A stone saw's motor is cooled by one fan on its own shaft, at up to 26,700 rpm. The fan draws air out of the motor and throws it outward through windows in the gear case's rim.

Zero is the nearest boss of the gear case, and distances run toward the motor:

- Shaft: 13 mm across, and knurled under the fan. The fan goes on from the gear end, and the shaft has no key or thread for it.
- Insulating sleeve on the shaft: 16 mm across, starting at 7.5 mm. The fan may overlap it but must not load it sideways.
- Baffle: its flat underside is at 12 mm, with a 52 mm round opening for the incoming air.
- Winding: begins at 15.5 mm.
- Case and baffle leave a room 76 mm across, which narrows to 72 mm at the baffle's underside.

The air carries stone dust and the motor's heat. Parts of the winding nearby are live. The armature is balanced before the fan goes on, so the fan must run true by itself. Volume: 60,000 a year.

At 68 mm across, the fan's rim moves at 445 × π × 0.068 = 95 m/s. A thin ring at that speed carries 1,360 × 95² = 12 MPa, which glass-filled PA6 stands. It is also light and insulates, and one moulding makes disc, hub and blades together.

The disc is 2 mm thick and faces the gear case, 1 mm off its boss. Fifteen blades stand on the motor's side, 7 mm high and 1.5 mm thick, and end 2 mm below the baffle. A smaller gap there lets less air slip back.

The blades are straight and radial, so spinning loads them along their length, where they are stiff, and not across their thickness. They also come out of a simple two-part mould. They begin 19.5 mm from the axis, inside the 26 mm radius of the baffle's opening, which leaves the middle free for air to enter.

The hub is 12 mm long. Its 12.9 mm bore grips the knurled 13 mm shaft over 6.5 mm. Beyond that it opens to 16.3 mm, widening to 16.5 mm at the hub's end, and clears the sleeve by 0.15 to 0.25 mm all round.

The model, in CadQuery:

```python
"""Fan.

Z = 0 is the disc's face toward the gear case, 1 mm from the boss, and Z runs toward the motor.
FAN_Z, STACK_Z and SLEEVE_Z count from a point 46.5 mm before the boss.
"""

from math import radians, tan
import cadquery as cq

DRAFT = 1
FAN_Z, FAN_R, FAN_H, FAN_HUB, FAN_BLADES = 47.5, 34, 9, 12, 15
STACK_Z = 80
WINDING_END = 18
SHAFT_D = 13
SLEEVE_D = 16
CREEPAGE = 8
SLEEVE_Z = STACK_Z - WINDING_END - CREEPAGE


def turned(*points):
    """Round about Z, from the (radius, z) corners of its section."""
    return cq.Workplane("XZ").polyline(points).close().revolve(360, (0, 0), (0, 1))


def peg(d, z0, z1, draft=DRAFT):
    """d across at z0, narrowing toward z1."""
    return turned((0, z0), (d / 2, z0), (d / 2 - abs(z1 - z0) * tan(radians(draft)), z1), (0, z1))


def block(length, width, z0, z1, draft=DRAFT):
    """length x width at z0, narrowing toward z1."""
    less = abs(z1 - z0) * tan(radians(draft))
    return (
        cq.Workplane("XY", origin=(0, 0, z0))
        .rect(length, width)
        .workplane(offset=z1 - z0)
        .rect(length - 2 * less, width - 2 * less)
        .loft(ruled=True)
    )


blade = block(14, 1.5, 2, FAN_H).val()
blades = (
    cq.Workplane("XY")
    .polarArray(FAN_R - 7.5, 0, 360, FAN_BLADES)
    .eachpoint(lambda loc: blade.moved(loc))
)

result = (
    peg(2 * FAN_R, 0, 2)
    .union(peg(SLEEVE_D + 4, 0, FAN_HUB))
    .union(blades)
    .faces("<Z")
    .workplane(origin=(0, 0, 0))
    .hole(SHAFT_D - 0.1)
    .cut(peg(SLEEVE_D + 0.5, FAN_HUB, SLEEVE_Z - FAN_Z))
)
```
